The operator's keyboard (305 x 135 mm) and a mouse mat (112 x 140 mm) need a place side by side on the front of the machine, sloping 10 degrees down towards the operator. Nothing should slide off.

It fixes to a flat, vertical column, 290 mm wide. The datum is on the column's face, on its centre line, at the height where the shelf meets it. Four M5 threads lie 14 mm above the datum, 76 mm apart and centred on the column; a thick plate behind the sheet carries them. Above them, on the centre line, sits a rubber cable grommet; its rim is 28 mm wide and begins 24 mm above the datum. A hood that swings outward has its edge 149 mm left of the datum. To the right you may pass the column's edge; the next 200 mm are free.

People lean on it: allow 150 N at the front edge. It's indoors, but hands are on it all day. We make 200 a year.

Keyboard and mat take 417 mm side by side, so the shelf is 430 mm wide, 424 mm inside its lips, and 160 mm deep. The hood fixes its left end, which stops 3 mm short of it; the rest runs 139 mm past the column on the right.

I cut it from 3 mm mild steel, fold it and powder coat it. Lips 15 mm high on the front and sides hold the keyboard and stiffen the floor. The corners are left open so that the folds clear each other.

The rear flange is 24 mm high, just up to the grommet's soft rim, and 275 mm long, within the column's width. It leans 10 degrees from square, so it lies flat on the column while the shelf slopes.

At the front edge 150 N acts 158 mm out: 23,700 N mm. Over the whole bend that is 23,700 / (275 x 3² / 6) = 57 MPa. The right corner lies 145 mm past the flange's end, so a load there must be tested.

Over those 145 mm no flange closes the rear edge, right behind the mat, and a mouse pushed back would fall off. So I fold up a lip there too, 15 mm high and 129 mm long, starting 10 mm past the flange's end. Hands would catch on square upper corners, so those of the lips and the flange are rounded to 5 mm, and all edges are deburred before coating.

The part in CadQuery (millimetres):

```python
"""Keyboard shelf. Its origin is on the column's face, in the middle of the shelf's width: 69 to the right of the brief's datum."""

import math
import cadquery as cq

CLEARANCE = {2: 2.4, 2.5: 2.9, 3: 3.4, 4: 4.5, 5: 5.5, 6: 6.6, 8: 9, 10: 11, 12: 13.5}

WIDTH = 1370
BAY = 790
COLUMN = (WIDTH - BAY) / 2
COLUMN_X = (BAY + COLUMN) / 2
SHELF = (430, 160)
SHELF_X = 609
SHELF_SLOPE = 10
SHELF_T = 3
SHELF_LIP = 15
SHELF_SCREWS = [(COLUMN_X - SHELF_X + k * 76, 14) for k in (-1.5, -0.5, 0.5, 1.5)]


def bent(workplane, length, height, span, lean=0):
    """A sheet that comes along x to the origin of the workplane and bends up there, leaning outwards, extruded over span."""
    t = SHELF_T
    setback = 2 * t * math.tan((math.pi / 2 - lean) / 2)  # from the corner to the ends of the bend, of inner radius t

    def upright(along, inward=0):
        return (
            along * math.sin(lean) - inward * math.cos(lean),
            along * math.cos(lean) + inward * math.sin(lean),
        )

    return (
        workplane.moveTo(-length, 0)
        .lineTo(-setback, 0)
        .tangentArcPoint(upright(setback), relative=False)
        .lineTo(*upright(height))
        .lineTo(*upright(height, t))
        .lineTo(*upright(setback, t))
        .tangentArcPoint((-setback, t), relative=False)
        .lineTo(-length, t)
        .close()
        .extrude(span)
    )


def make_keyboard_shelf():
    (width, depth), t, lean = SHELF, SHELF_T, math.radians(SHELF_SLOPE)
    flange_start, flange_end = 2 * t + 4 - width / 2, WIDTH / 2 - 6 - SHELF_X
    lip_end = width / 2 - 2 * t

    # drawn level: the flange at its back leans by the slope
    sides = bent(
        cq.Workplane("XZ", origin=(width / 2, -2 * t, 0)), width / 2, SHELF_LIP, depth - 4 * t
    ).mirror("YZ", union=True)
    front_plane = cq.Plane(origin=(lip_end, -depth, 0), xDir=(0, -1, 0), normal=(-1, 0, 0))
    front = bent(cq.Workplane(front_plane), depth - 20, SHELF_LIP, 2 * lip_end)
    flange = bent(
        cq.Workplane("YZ", origin=(flange_start, 0, 0)), 20, 24, flange_end - flange_start, lean
    )
    # keeps the mouse from going over the back
    back = bent(
        cq.Workplane("YZ", origin=(flange_end + 10, 0, 0)), 20, SHELF_LIP, lip_end - flange_end - 10
    )
    shelf = sides.union(front).union(flange).union(back)

    # upper corners of lips and flange, where hands touch them
    shelf = (
        shelf.edges()
        .filter(lambda e: e.Center().z > SHELF_LIP - 1 and e.Length() < 2 * t)
        .fillet(5)
    )

    flange_plane = cq.Plane(
        origin=(0, 0, 0), xDir=(1, 0, 0), normal=(0, -math.cos(lean), math.sin(lean))
    )
    screws = (
        cq.Workplane(flange_plane)
        .pushPoints(SHELF_SCREWS)
        .circle(CLEARANCE[5] / 2)
        .extrude(1.5 * t, both=True)
    )
    return shelf.cut(screws)


result = make_keyboard_shelf()
```
